A floor-standing test press of 330 kg, 1,280 mm high, stands on two feet that run front to back under its sides and keep it from tipping. Its mass centre is taken at mid-depth. Each foot meets a 6 mm floor plate, 441 mm deep, with two 6.6 mm holes 100 mm in front of and 80 mm behind mid-depth; M6 x 12 screws come from above. The cabinet's side wall, 42.5 mm outboard of that hole line, should also stand on the foot. An M12 floor anchor must be reachable behind the back wall, which is 222.5 mm behind mid-depth. The whole machine may be 650 mm deep. The floor is dusty and sometimes oily, and 600 feet are needed a year.

A flat plate does the whole job: S235, 10 mm thick, laser-cut, tapped and powder coated with the threads masked. At 580 mm long it reaches 290 mm from mid-depth, so a push at the top must reach 330 x 9.81 x 290 / 1,280 = 730 N before the machine tips.

In that case each foot's end carries about 1.6 kN, 69.5 mm beyond the floor plate. That is 113 N m on a 90 x 10 mm section, or 75 MPa. The 90 mm width puts 45 mm on each side of the hole line, which takes in the cabinet wall.

The two M6 threads go right through; the screws reach 6 mm into them. A 14 mm hole for the anchor lies 265 mm behind mid-depth, so its edge is 35.5 mm clear of the back wall. The corners are rounded to 3 mm.

CAD program (FreeCAD, mm):

```python
"""Foot."""

import FreeCAD as App
import Part
from FreeCAD import Vector

PLATE = 10
FOOT_W, FOOT_L = 90, 580
FOOT_HOLES, ANCHOR = [(0, -100), (0, 80)], (0, 265)

foot = Part.makeBox(FOOT_W, FOOT_L, PLATE, Vector(-FOOT_W / 2, -FOOT_L / 2, 0))
upright = [
    e for e in foot.Edges
    if abs(e.Vertexes[0].Z - e.Vertexes[1].Z) > PLATE / 2
]
foot = foot.makeFillet(3, upright)

holes = [Part.makeCylinder(6 / 2, PLATE, Vector(x, y, 0)) for x, y in FOOT_HOLES]
holes.append(Part.makeCylinder(14 / 2, PLATE, Vector(*ANCHOR, 0)))  # for an M12 floor anchor

result = foot.cut(holes)
Part.show(result)
```
